At the end of a row of AAA cells in a toy's battery tray, this terminal connects the last cell's minus end to a spring contact outside. Its slot in the tray is the datum: 10.2 mm long, 0.4 mm wide and 10 mm deep, with the cell's axis 0.2 mm off its middle. A coil spring of 3.4 mm inner diameter is soldered on and presses with about 4 N. The tray's wall at the slot's foot is 1.3 mm thick and has an opening, through which the terminal goes in with its spring on. The opening is 10.2 mm wide in line with the slot and 6.7 mm wide beside it, toward the cell, where it reaches 7.6 mm from the slot's outer face. On that wall's outside, two rails 6.7 mm apart and 0.9 mm high run along the cell's direction, centred on its axis; the outer contact presses between them with 1.5 N, 6.7 mm from the slot's outer face. It carries 1.2 A at most. One goes in each toy, 200,000 a year.

One bent strip does the whole job, without a joint between inside and outside. It is stamped from nickel-plated brass, 0.4 mm thick, which solders well and bends without cracking at an inner radius of 0.4 mm.

The plate inside is 9.8 mm wide between its barbs and 10 mm deep. The barbs bite 0.15 mm into each end of the slot and keep it from backing out. A dimple 0.7 mm high and 3.2 mm wide at its foot centres the coil while it is soldered.

A tongue 6 mm wide crosses the 1.3 mm wall and turns along its outside. It is centred on the slot, so between the rails it has 0.15 mm on one side and 0.55 mm on the other, and it lies 0.5 mm below their tops. A coin on edge can still touch it, but none can bridge it to the tray's other terminal, which lies as deep between two rails of its own. The leg is 9.7 mm long and ends 3 mm past the place where the contact presses. It bridges the opening, and its last 2.1 mm rest on the wall beyond.

The model, in CadQuery:

```python
"""Minus terminal. Its origin is the middle of the slot's outer face; x runs into the slot, and z toward the cell.

CARTRIDGE_Z and CONTACT_Z are heights above the ground that the toy stands on.
"""

import cadquery as cq

CELL_PITCH = 11
CARTRIDGE_Z = 10
CARTRIDGE_SIZE = (12.1, 34.8, 52)
CARTRIDGE_WALL = 1.3
CONTACT_T, CONTACT_H, CONTACT_LEG_W, CONTACT_Z, DIVIDER = 0.4, 10, 6, 54, 1.2
BARBS, BARB_LENGTH, BARB_H, BARB_BITE = (-1, 3), 2, 0.35, 0.15  # they bite into each end of the contact's slot
PIP_D = 1.8
PIP_H = 0.7
CELL_ROOM = (CARTRIDGE_Z + CARTRIDGE_WALL + CONTACT_T, CARTRIDGE_Z + CARTRIDGE_SIZE[2] - CARTRIDGE_WALL - CONTACT_T)
CONTACT_EDGE = CARTRIDGE_SIZE[1] / 2 - 1.1


def barbed_edge(width):
    """The corners along one edge of a contact that is pushed along x into a slot of that width."""
    edge = width / 2 + BARB_BITE - BARB_H
    barbs = [point for x in BARBS for point in [(x - BARB_LENGTH, edge), (x - BARB_LENGTH, edge + BARB_H), (x, edge)]]
    return [(-CONTACT_H / 2, edge), *barbs, (CONTACT_H / 2, edge)]


def contact_plate():
    edge = barbed_edge(CONTACT_EDGE - (CELL_PITCH + DIVIDER) / 2)
    return [(x, -y) for x, y in edge] + edge[::-1]


def dimple(base):
    """One face of a contact's dimple, which touches a cell's pip or centres a spring."""
    return cq.Workplane(obj=cq.Solid.makeCone(PIP_D / 2 + PIP_H, PIP_D / 2, PIP_H, pnt=cq.Vector(0, 0, base)))


MINUS_LEG = CELL_ROOM[1] + CONTACT_T - CONTACT_Z + 3
leg = MINUS_LEG

back = -CONTACT_H / 2 - CARTRIDGE_WALL
plate = cq.Workplane("XY").polyline(contact_plate()).close().extrude(CONTACT_T)
strip = (
    cq.Workplane("XZ")
    .polyline([(0, 0), (0, CONTACT_T), (back, CONTACT_T), (back, leg), (back - CONTACT_T, leg), (back - CONTACT_T, 0)])
    .close()
    .extrude(CONTACT_LEG_W / 2, both=True)
    .edges(cq.selectors.NearestToPointSelector((back, 0, CONTACT_T)))
    .fillet(CONTACT_T)
    .edges(cq.selectors.NearestToPointSelector((back - CONTACT_T, 0, 0)))
    .fillet(2 * CONTACT_T)
)

result = plate.union(strip).union(dimple(CONTACT_T)).cut(dimple(0))
```
